This cap closes the rod end of a 63 mm air cylinder and holds 10 bar, or 12 bar while trapped air slows the piston. From its outer face, the barrel starts 38 mm inward and the piston's 40 mm stop washer lands at 46 mm. Four M8 tie rods on a 56.5 mm square end at 22 mm, in nuts 12 mm across and 32 mm long. Three of these nuts also take an M8 screw from outside, which clamps an angle bracket to the outer face. Outward stands a 45 mm pilot, 6 mm high, which takes the rod guide: a 35 mm seat, then M32 x 1.5. One side has a G3/8 port at 17 mm and, beside it, a throttle needle, M5 x 0.5 with an 8 mm head, under a 12 mm ring and circlip. A floating lip seal, 25 x 33 x 7 mm, receives the piston's 25 mm sleeve. The barrel seal is an O-ring, 58 x 2.5 mm. 400 are needed a year.

I cut this cap from 75 mm square 6061-T6 bar. The square leaves 3 mm of metal beside the 12.5 mm nut pockets. Pilot, spigot, bores and the M32 thread are turned; port, needle bore and pockets are milled and drilled.

The pockets are 32.1 mm deep, so the nuts end just below the face. The port sits 6 mm to one side of the axis and the needle 8 mm to the other, 12.5 mm further in. That leaves about 4 mm between their bores.

The lip seal's groove is 8 mm wide, giving the 7 mm seal 1 mm of float. Trapped air reaches the needle through a 2 mm drilling and leaves through a 2.5 mm seat into the 27 mm central bore. A slot 1.5 mm deep crosses the stop face, so supply air gets under the washer when the piston starts back.

The model, in CadQuery:

```python
"""Front cap."""

import cadquery as cq

BORE = 63
BOLT_SQUARE = 56.5  # ISO 15552 TG
PILOT_D = 45  # ISO 15552 B
PILOT_PLAY = 0.16  # d11
EDGE, SMALL_EDGE = 0.5, 0.3  # broken edges and small lead-ins
LEAD_IN = (1.5, 0.5)  # length and depth of a lead-in that a seal passes
CAP_SQUARE = 75
CAP_CORNER = 4
CAP_LENGTH = 38
FRONT_PILOT = 6
SPIGOT_D = BORE - 0.1
SPIGOT_LENGTH = 8
CAP_INNER = CAP_LENGTH + SPIGOT_LENGTH
SPIGOT_GROOVE_D, SPIGOT_GROOVE_WIDTH, SPIGOT_GROOVE_AT = 59, 3.1, 42
CUSHION_BORE = 27
CUSHION_FLOOR = 2  # where the cushion bore's cut ends, within the gland's wider bore
CUSHION_GROOVE_D, CUSHION_GROOVE_WIDTH, CUSHION_GROOVE_LAND = 33, 8, 3
CUSHION_GROOVE_AT = CAP_INNER - CUSHION_GROOVE_LAND - CUSHION_GROOVE_WIDTH
VENT_WIDTH, VENT_DEPTH, VENT_END = 4, 1.5, 22  # slot that lets air under a seated bumper to the whole piston
TIE_CLEAR = 8.5
POCKET_D, POCKET_DEPTH = 12.5, 32.1  # a sleeve nut ends just under the face, so a mounting screw can't overstretch its tie rod
PORT_AT, PORT_DROP = 17, 6  # from the outer face; below the axis
PORT_D = 16.66
PORT_CORE = 15.25
PORT_SPOT_D, PORT_SPOT = 23, 0.5  # ISO 1179-1 spot face, kept free of paint
PORT_THREAD = PORT_SPOT + 12 + 4  # ISO 1179-1 full thread, and three pitches for the tap's lead
PORT_DEPTH = PORT_SPOT + 18.5
AIRWAY_D = 8
NEEDLE_AT, NEEDLE_RISE = 29.5, 8  # from the outer face; above the axis
COLLAR_D, COLLAR_DEPTH = 12, 4
COLLAR_HEIGHT = 1.5
CLIP_GROOVE_D = 12.5
CLIP_GROOVE_WIDTH = 1.1
CLIP_AT = COLLAR_DEPTH - COLLAR_HEIGHT
NEEDLE_BORE, NEEDLE_BORE_DEPTH = 8, 11.5
NEEDLE_THREAD = 5
NEEDLE_THREAD_DEPTH = 19.5
NEEDLE_CORE, SEAT_DEPTH, SEAT_D = 4.5, 23.5, 2.5
BYPASS_D, BYPASS_X = 2, 17
GLAND_D = 35
GLAND_SEAT = 6
GLAND_THREAD, GLAND_PITCH = 32, 1.5
GLAND_THREAD_DEPTH, GLAND_ROOM = 18.5, 22  # depths of the thread and its core in the cap
CORNERS = [(x * BOLT_SQUARE / 2, y * BOLT_SQUARE / 2) for x, y in ((1, 1), (-1, 1), (-1, -1), (1, -1))]


def turned(*outline):
    """Round piece about Z, from the (diameter, z) corners of its half section."""
    return (
        cq.Workplane("XZ")
        .polyline([(d / 2, z) for d, z in outline])
        .close()
        .revolve(360, (0, 0), (0, 1))
    )


def ring(inner, outer, z0, z1):
    """Plain ring or groove."""
    return turned((inner, z0), (outer, z0), (outer, z1), (inner, z1))


def port_face(y, z):
    """A place on a cap's port face, with its z pointing out."""
    return cq.Plane(origin=(CAP_SQUARE / 2, y, z), xDir=(0, 0, 1), normal=(1, 0, 0)).location


def cap_body(up, pilot):
    """The cap without the gland's seat and thread. The outer face lies on z = 0; up is the sign of the y that points upward when fitted."""
    groove = (SPIGOT_GROOVE_AT - SPIGOT_GROOVE_WIDTH / 2, SPIGOT_GROOVE_AT + SPIGOT_GROOVE_WIDTH / 2)
    pilot_d = PILOT_D - PILOT_PLAY
    cap = (
        cq.Workplane("XY")
        .box(CAP_SQUARE, CAP_SQUARE, CAP_LENGTH, centered=(True, True, False))
        .edges("|Z")
        .fillet(CAP_CORNER)
    )

    # pilot and barrel spigot, with the O-ring's groove
    cap = cap.union(turned((0, -pilot), (pilot_d - 2 * EDGE, -pilot), (pilot_d, EDGE - pilot), (pilot_d, 0), (0, 0)))
    cap = cap.union(turned((0, CAP_LENGTH), (SPIGOT_D, CAP_LENGTH), (SPIGOT_D, CAP_INNER - EDGE), (SPIGOT_D - 2 * EDGE, CAP_INNER), (0, CAP_INNER)))
    cap = cap.cut(ring(SPIGOT_GROOVE_D, BORE, *groove))

    # cushion bore, cushion seal's groove and the vent across the bumper's face
    cap = cap.cut(turned((0, CUSHION_FLOOR), (CUSHION_BORE, CUSHION_FLOOR), (CUSHION_BORE, CAP_INNER - EDGE), (CUSHION_BORE + 2 * EDGE, CAP_INNER), (0, CAP_INNER)))
    cap = cap.cut(ring(0, CUSHION_GROOVE_D, CUSHION_GROOVE_AT, CUSHION_GROOVE_AT + CUSHION_GROOVE_WIDTH))
    vent = (
        cq.Workplane("XY", origin=(VENT_END / 2, up * NEEDLE_RISE, CAP_INNER))
        .slot2D(VENT_END + VENT_WIDTH, VENT_WIDTH)
        .extrude(-VENT_DEPTH)
    )
    cap = cap.cut(vent)

    # pockets for the sleeve nuts, with lead-ins for the tie rod, from the pocket and from the barrel
    pocket = turned(
        (0, 0),
        (POCKET_D + 2 * EDGE, 0),
        (POCKET_D, EDGE),
        (POCKET_D, POCKET_DEPTH),
        (TIE_CLEAR + 2 * SMALL_EDGE, POCKET_DEPTH),
        (TIE_CLEAR, POCKET_DEPTH + SMALL_EDGE),
        (TIE_CLEAR, CAP_LENGTH - EDGE),
        (TIE_CLEAR + 2 * EDGE, CAP_LENGTH),
        (0, CAP_LENGTH),
    )
    for x, y in CORNERS:
        cap = cap.cut(pocket.translate((x, y, 0)))

    # G3/8 port with its spot face, and the airway into the cushion bore
    port = turned(
        (0, 0),
        (PORT_SPOT_D, 0),
        (PORT_SPOT_D, -PORT_SPOT),
        (PORT_D, -PORT_SPOT),
        (PORT_D, -PORT_THREAD),
        (PORT_CORE, -PORT_THREAD),
        (PORT_CORE, -PORT_DEPTH),
        (AIRWAY_D, -PORT_DEPTH),
        (AIRWAY_D, -CAP_SQUARE / 2),
        (0, -CAP_SQUARE / 2),
    )
    cap = cap.cut(cq.Workplane(obj=port.val().moved(port_face(-up * PORT_DROP, PORT_AT))))

    # needle's bore down to its seat, the circlip's groove, and the bypass that feeds the seat from the barrel
    needle = turned(
        (0, 0),
        (COLLAR_D + 2 * EDGE, 0),
        (COLLAR_D, -EDGE),
        (COLLAR_D, CLIP_GROOVE_WIDTH - CLIP_AT),
        (CLIP_GROOVE_D, CLIP_GROOVE_WIDTH - CLIP_AT),
        (CLIP_GROOVE_D, -CLIP_AT),
        (COLLAR_D, -CLIP_AT),
        (COLLAR_D, -COLLAR_DEPTH),
        (NEEDLE_BORE + 2 * EDGE, -COLLAR_DEPTH),
        (NEEDLE_BORE, -COLLAR_DEPTH - EDGE),
        (NEEDLE_BORE, -NEEDLE_BORE_DEPTH),
        (NEEDLE_THREAD, -NEEDLE_BORE_DEPTH),
        (NEEDLE_THREAD, -NEEDLE_THREAD_DEPTH),
        (NEEDLE_CORE, -NEEDLE_THREAD_DEPTH),
        (NEEDLE_CORE, -SEAT_DEPTH),
        (SEAT_D, -SEAT_DEPTH),
        (SEAT_D, -CAP_SQUARE / 2),
        (0, -CAP_SQUARE / 2),
    )
    cap = cap.cut(cq.Workplane(obj=needle.val().moved(port_face(up * NEEDLE_RISE, NEEDLE_AT))))
    bypass = (
        cq.Workplane("XY", origin=(BYPASS_X, up * NEEDLE_RISE, NEEDLE_AT))
        .circle(BYPASS_D / 2)
        .extrude(CAP_INNER - NEEDLE_AT)
    )
    return cap.cut(bypass)


# seat and thread for the gland
seat, thread, room = (depth - FRONT_PILOT for depth in (GLAND_SEAT, GLAND_THREAD_DEPTH, GLAND_ROOM))
core = GLAND_THREAD - GLAND_PITCH
gland = turned(
    (0, -FRONT_PILOT),
    (GLAND_D + 2 * LEAD_IN[1], -FRONT_PILOT),
    (GLAND_D, LEAD_IN[0] - FRONT_PILOT),
    (GLAND_D, seat),
    (GLAND_THREAD, seat),
    (GLAND_THREAD, thread),
    (core, thread),
    (core, room),
    (0, room),
)

result = cap_body(-1, FRONT_PILOT).cut(gland)
```
